Two of these plates, one turned half round, form the bone of a powered upper arm, so 40 are needed a year; each ties a hinge pin to the fixed end of the air cylinder that drives that hinge. From the hinge axis, with y up and z out from the plate's inner face, the pin has a 16 mm pilot and three M4 screws at 13.5 mm radius, and the cylinder's stud, with a 12 mm spigot and 22 mm foot, stands at (−28, −228) and takes 754 N at z = 32.4. A splice with M6 holes at (−14, −85) and (−14, −135) joins the plates side by side in one plane, with their strips 2 mm and their hinges 260, 285 or 310 mm apart, while 22 mm stud feet come as near as (−22, −44) and (−23, −40), moving, and (28, −32), fixed.

The load is a 754 N cylinder force standing off the plate, so bending out of its plane decides the section. I take 10 mm 6061-T6. Its middle lies 27.4 mm from the force, which gives 20.7 N·m. The strip is 26 mm wide, and a 6 mm hole leaves 20 × 10 mm: 62 MPa. The push itself and its offset within the plate's plane add less than 25, against a yield of about 275. The stud's seat is weaker: its 12 mm hole leaves 10 × 10 mm of a 22 mm end. If that took the whole moment it would see 124 MPa, and 8 more from the push, still under half of yield.

The outline is laser-cut. Pin and stud seats are then reamed and the threads tapped in one jig, because a cut edge isn't round enough to locate a pin.

Four M6 threads stand 25 mm apart on the strip. Shifting one plate by a hole gives 285 mm, shifting both gives 310.

Round the hinge the eye has a 24 mm radius. Below it, one hollow of 14.5 mm radius lets the moving stud pass, and one of 13 mm clears the fixed stud, and the other plate's 22 mm round end under it, by 2 mm.

CAD program (FreeCAD, mm):

```python
"""Arm plate."""

import math

import FreeCAD as App
import Part
from FreeCAD import Vector

UPPER_ARM = 260
BAR = 10
EYE_R = 24
PIN_PILOT = 16
PIN_BOLT_R = 13.5
PIN_BOLTS = (90, 210, 330)
ANCHOR, STRIP_X, STRIP_WIDTH, STRIP_HOLES = (-28, -228), -14, 26, range(-85, -161, -25)  # the rows of holes set 260, 285 or 310
LEVER_RELIEF = (-23, -42, 14.5)
STUD_FOOT = 22
STUD_SPIGOT = 12


def polar(r, angle, centre=(0, 0)):
    return Vector(centre[0] + r * math.cos(math.radians(angle)), centre[1] + r * math.sin(math.radians(angle)), 0)


def belt(*discs):
    """The outline of a belt laid anticlockwise round discs (x, y, radius): radius 0 is a corner, a negative one a hollow."""
    pairs = list(zip(discs, discs[1:] + discs[:1]))
    normals = [math.degrees(math.atan2(b[1] - a[1], b[0] - a[0]) - math.acos((a[2] - b[2]) / math.dist(a[:2], b[:2]))) for a, b in pairs]
    edges = []
    for (a, b), before, now in zip(pairs, normals[-1:] + normals, normals):
        turn = (now - before) % 360 if a[2] > 0 else -((before - now) % 360)
        if a[2]:
            edges.append(Part.Arc(*[polar(a[2], before + turn * t, a) for t in (0, 0.5, 1)]).toShape())
        edges.append(Part.LineSegment(polar(a[2], now, a), polar(b[2], now, b)).toShape())
    return Part.Face(Part.Wire(edges))


def drill(plate, holes):
    """Holes (x, y, diameter) through a plate that stands on the XY plane."""
    return plate.cut([Part.makeCylinder(d / 2, BAR, Vector(x, y, 0)) for x, y, d in holes])


def pin_holes():
    return [(p.x, p.y, 4) for p in (polar(PIN_BOLT_R, a) for a in PIN_BOLTS)]


def arm_plate_outline():
    """One hinge's eye at the origin and its cylinder's anchor at the far end; two of them lie head to tail."""
    (x, y, relief), outer, inner = LEVER_RELIEF, STRIP_X - STRIP_WIDTH / 2, STRIP_X + STRIP_WIDTH / 2  # the lever's stud swings into the relief
    other = (-ANCHOR[0], -UPPER_ARM - ANCHOR[1])  # the other plate's anchor
    return belt((0, 0, EYE_R), (x, y, -relief), (outer + 6, y - 22, 6), (outer - 10, STRIP_HOLES[-1] - 20, -10), (*ANCHOR, STUD_FOOT / 2),
                (inner - 10, STRIP_HOLES[-1] - 5, 10), (inner + 12, STRIP_HOLES[0] - 10, -12), (*other, -STUD_FOOT / 2 - 2))


def arm_plate_holes():
    return [*pin_holes(), (*ANCHOR, STUD_SPIGOT), *[(STRIP_X, y, 6) for y in STRIP_HOLES]]


def make_arm_plate():
    plate = arm_plate_outline().extrude(Vector(0, 0, BAR))
    return drill(plate, [(0, 0, PIN_PILOT), *arm_plate_holes()])


result = make_arm_plate()
Part.show(result)
```
